Housing for a drone's battery and electronics; keep out spray. Origin: centre of the deck's top; mm.

- Deck: M3 screws at (±100, ±95); 1.5 thick straps cross it at y = ±65.
- Looms: 20 holes at x = ±88, y = −24, 0, 24; 14 hole at (−100, −43).
- Power board: screws (±38, ±46), underside z = 11.
- Shelf, 224 × 193 (y = −98 to 95), with a 1.9 kg battery reaching z = 91: screws (±43, ±85), (±108, −6), underside z = 27.
- Two power sockets, 36 × 18 bodies, screws 46 apart: at (78, 54, 65) facing −y; at (−121, 66, 63) facing out.
- Mast bracket: (−121, −68, 69), screws 22 apart.
- Lid: ceiling z = 97, 3 mm gasket; hooks under the −y rim, screws at (±55, 124, 84).
- Left wall: 12 button, 16 cable hole. Near wall: 7 cable hole, 4 vent.

Room: 256 × 380. Landings reach 3 g. 20 a year.

Posts, lugs and holes that face several ways would need a costly mould, and only 20 are wanted, so the box is sintered PA12 in one piece, open at the top so that powder comes out.

Walls and floor are 2 mm. A 6 × 6 mm rim, 240 × 220 mm outside, stiffens the top, gives the gasket a flat seat and offers the lid's hooks an edge. The rim's top is at z = 95, so the 3 mm gasket is squeezed to 2.

Feet 3 mm high lift the floor over the straps. The power board and the shelf stand on 8 mm posts with melted-in M3 inserts, since threads cut in nylon wear. The battery's socket gets a 3 mm bulkhead with a gusset, because the plug is pushed and pulled there by hand. On the left wall, pads for mast and isolator are tied to floor and rim by ribs. The isolator's hole is 0.3 mm larger than its socket all round, and under a bare flange spray would creep in. So the flange, which overlaps the hole by at least 2.7 mm, is bedded on the pad in an unbroken bead of silicone sealant round the hole. The sealant is a neutral-cure one, since the acid from the common kind corrodes contacts; it cures for a day before the drone sprays, and is cut and laid afresh when the socket is changed.

CAD program (CadQuery, mm):

```python
"""Box. Its z runs 335 higher than the brief's: the deck's top is at z = 335 here."""

import math
import cadquery as cq

LEAD_IN = 0.5
M3_CLEAR = 3.4
INSERT_D = 4
INSERT_DEPTH = 6.5
SADDLE_Y = 95
DECK_Z = 333
SHEET_T = 2
BOX_SCREW_X = 100
DECK_TOP = DECK_Z + SHEET_T
BOX_Z, BOX_TOP, BOX_WALL, BOX_RIM = 338, 430, 2, 6
BOX_L, BOX_W, BOX_TAPER, BOX_CATCH = 240, 220, 4, 2.5  # at the rim; narrower by the taper each side at the floor
LID_Z = 432
LID_T = 2
LID_H = 15
LUG_X = 55
LUG_Y = 124
LUG_Z = LID_Z + LID_T - LID_H
FLOOR_Z = BOX_Z + BOX_WALL
WALL_LEAN = math.degrees(math.atan((BOX_TAPER - BOX_CATCH) / (BOX_TOP - BOX_RIM - BOX_Z)))
PORT_X, PORT_YS, PORT_D, PUMP_PORT, PUMP_PORT_D = 88, (-24, 0, 24), 20, (-100, -43), 14  # each hole passes the plugs of its leads
RECEIVER_X = -42
RECEIVER_HOLE_Z = 346
RECEIVER_HOLE_D = 7
BREATHER = (42, 412)
BUTTON_AT = (14, 405)
ANTENNA_HOLE = (-38, 402)
ANTENNA_HOLE_D = 16
ISOLATOR_AT, ISOLATOR_PAD = (66, 398), (58, 28)  # y and z on the left wall; the pad's width and height. The socket's flange is bedded on it in silicone sealant
MAST_Y = -68
MAST_PAD_X, MAST_FOOT_Z, MAST_FOOT_H, MAST_SCREW_Y = -121, 404, 22, 11
POWER_BOARD_Z = 346
POWER_BOARD_L = 90
POWER_BOARD_W = 136
POWER_HOLES = [(x, y) for x in (-38, 38) for y in (-46, 46)]
MAIN_SOCKET = (36, 18, 26)
MAIN_SCREWS = 46
BULKHEAD_X, BULKHEAD_Y, BULKHEAD_T, BATTERY_SOCKET_X, BATTERY_SOCKET_Z = 63, 54, 3, 78, 400
SHELF_Z = 362
SHELF_POSTS = [(x, y) for x in (-43, 43) for y in (-85, 85)]
WING_POSTS = [(-108, -6), (108, -6)]  # a key reaches all six screws, so that the shelf lifts out with all that it carries


def rounded(less, r, z):
    """The rim's rectangle, smaller by less on each side, with round corners, at a height."""
    sketch = cq.Sketch().rect(BOX_L - 2 * less, BOX_W - 2 * less).vertices().fillet(r)
    return sketch.moved(cq.Location(cq.Vector(0, 0, z)))


def rods(spots, start, end, d):
    """Upright cylinders between two heights."""
    return cq.Workplane("XY", origin=(0, 0, start)).pushPoints(spots).circle(d / 2).extrude(end - start)


def block(xs, ys, zs):
    """A box between two values on each axis."""
    low, size = zip(*((pair[0], pair[1] - pair[0]) for pair in (xs, ys, zs)))
    return cq.Workplane("XY", origin=low).box(*size, centered=False)


def on_wall(turn, half, along, z):
    """A place on the outside of the near wall (turn 0) or the left one (-90), its z pointing out."""
    return (
        cq.Location((0, 0, 0), (0, 0, 1), turn)
        * cq.Location((along, BOX_TAPER - half, BOX_Z))
        * cq.Location((0, 0, 0), (1, 0, 0), WALL_LEAN)
        * cq.Location((0, 0, z - BOX_Z))
        * cq.Location((0, 0, 0), (1, 0, 0), 90)
    )


BOX_SCREWS = [(s * BOX_SCREW_X, t * SADDLE_Y) for s in (-1, 1) for t in (-1, 1)]
PORTS = [(s * PORT_X, s * y) for s in (1, -1) for y in PORT_YS]
RECEIVER_PORT, BREATHER_PORT = (on_wall(0, BOX_W / 2, *at) for at in ((RECEIVER_X, RECEIVER_HOLE_Z), BREATHER))
BUTTON, ANTENNA_PORT = (on_wall(-90, BOX_L / 2, -y, z) for y, z in (BUTTON_AT, ANTENNA_HOLE))
MAIN_SEATS = [
    cq.Plane(origin=(BATTERY_SOCKET_X, BULKHEAD_Y, BATTERY_SOCKET_Z), xDir=(0, 0, 1), normal=(0, -1, 0)),
    cq.Plane(origin=(MAST_PAD_X, *ISOLATOR_AT), xDir=(0, 1, 0), normal=(-1, 0, 0)),
]
MAIN_SCREW_SPOTS = [(s * MAIN_SCREWS / 2, 0) for s in (-1, 1)]


def wall_rib(y, width):
    """Ties a pad on the left wall to floor and rim."""
    inner = MAST_PAD_X + 8
    return (
        cq.Workplane("XZ", origin=(0, y, 0))
        .polyline([(inner, FLOOR_Z), (BOX_TAPER + 1 - BOX_L / 2, FLOOR_Z), (BOX_CATCH + 1 - BOX_L / 2, BOX_TOP - 1), (inner, BOX_TOP - 1)])
        .close()
        .extrude(width / 2, both=True)
    )


neck, right, top = BOX_TOP - BOX_RIM, BOX_L / 2 - BOX_TAPER - 0.3, BOX_TOP - 2

box = cq.Workplane("XY").placeSketch(rounded(BOX_TAPER, 3, BOX_Z), rounded(BOX_CATCH, 3, neck)).loft(ruled=True)
floor_less, neck_less = (BOX_WALL + BOX_TAPER - (z - BOX_Z) * math.tan(math.radians(WALL_LEAN)) for z in (FLOOR_Z, neck))
box = box.cut(cq.Workplane("XY").placeSketch(rounded(floor_less, 1.5, FLOOR_Z), rounded(neck_less, 1.5, neck)).loft(ruled=True))

# stiff rim for the gasket and the lid's hooks
rim = (
    cq.Workplane("XY")
    .placeSketch(rounded(0, 3, neck))
    .extrude(BOX_RIM)
    .faces(">Z")
    .edges()
    .chamfer(LEAD_IN)
    .cut(cq.Workplane("XY").placeSketch(rounded(BOX_RIM, 1.5, neck)).extrude(BOX_RIM))
)
box = box.union(rim)

box = box.union(rods(BOX_SCREWS + SHELF_POSTS, DECK_TOP, FLOOR_Z, 12))  # feet, so that the tank's straps pass under the floor
for y in (-POWER_BOARD_W / 2 - 4, POWER_BOARD_W / 2 + 4):
    box = box.union(block((-POWER_BOARD_L / 2, POWER_BOARD_L / 2), (y - 1, y + 1), (FLOOR_Z, FLOOR_Z + 3)))  # floor ribs
for spots, z in ((POWER_HOLES, POWER_BOARD_Z), (SHELF_POSTS + WING_POSTS, SHELF_Z)):
    box = box.union(rods(spots, FLOOR_Z, z, 8)).cut(rods(spots, z - INSERT_DEPTH, z, INSERT_D))

wall = BOX_W / 2 - BOX_CATCH - 1
for x in (-LUG_X, LUG_X):  # lugs that the lid is screwed down on
    lug = (
        cq.Workplane("YZ", origin=(x, 0, 0))
        .polyline([(wall, LUG_Z), (LUG_Y + 5, LUG_Z), (LUG_Y + 5, LUG_Z - 9), (wall - 0.5, LUG_Z - 22)])
        .close()
        .extrude(5, both=True)
    )
    box = box.union(lug).cut(rods([(x, LUG_Y)], LUG_Z - INSERT_DEPTH, LUG_Z, INSERT_D))

for y, z, width, height in ((MAST_Y, MAST_FOOT_Z, 32, MAST_FOOT_H), (*ISOLATOR_AT, *ISOLATOR_PAD)):
    box = box.union(block((MAST_PAD_X, MAST_PAD_X + 8), (y - width / 2, y + width / 2), (z - height / 2, z + height / 2)))
    for s in (-1, 1):
        box = box.union(wall_rib(y + s * (width / 2 - 1.5), 3))
box = box.cut(
    cq.Workplane("YZ", origin=(MAST_PAD_X, 0, 0))
    .pushPoints([(MAST_Y - MAST_SCREW_Y, MAST_FOOT_Z), (MAST_Y + MAST_SCREW_Y, MAST_FOOT_Z)])
    .circle(INSERT_D / 2)
    .extrude(INSERT_DEPTH)
)

# bulkhead for the battery's socket, with its gusset
back = BULKHEAD_Y + BULKHEAD_T
gusset = (
    cq.Workplane("YZ", origin=(BULKHEAD_X, 0, 0))
    .polyline([(back, FLOOR_Z), (back + 30, FLOOR_Z), (back + 4, top), (back, top)])
    .close()
    .extrude(BOX_WALL)
)
box = (
    box.union(block((BULKHEAD_X, right), (BULKHEAD_Y, back), (FLOOR_Z, top)))
    .cut(block((BULKHEAD_X + 8, right - 8), (BULKHEAD_Y, back), (FLOOR_Z + 4, FLOOR_Z + 30)))
    .union(gusset)
)

for seat in MAIN_SEATS:
    box = (
        box.union(cq.Workplane(seat).pushPoints(MAIN_SCREW_SPOTS).circle(4).extrude(-8))
        .cut(cq.Workplane(seat).pushPoints(MAIN_SCREW_SPOTS).circle(INSERT_D / 2).extrude(-INSERT_DEPTH))
        .cut(cq.Workplane(seat).rect(MAIN_SOCKET[0] + 0.6, MAIN_SOCKET[1] + 0.6).extrude(-10))
    )

for spots, d in ((BOX_SCREWS, M3_CLEAR), (PORTS, PORT_D), ([PUMP_PORT], PUMP_PORT_D)):
    box = box.cut(rods(spots, DECK_TOP, FLOOR_Z, d))
for place, d in ((RECEIVER_PORT, RECEIVER_HOLE_D), (BREATHER_PORT, 4), (BUTTON, 12.2), (ANTENNA_PORT, ANTENNA_HOLE_D)):
    box = box.cut(cq.Workplane(cq.Plane(place)).circle(d / 2).extrude(1.5 * BOX_WALL, both=True))

result = box
```
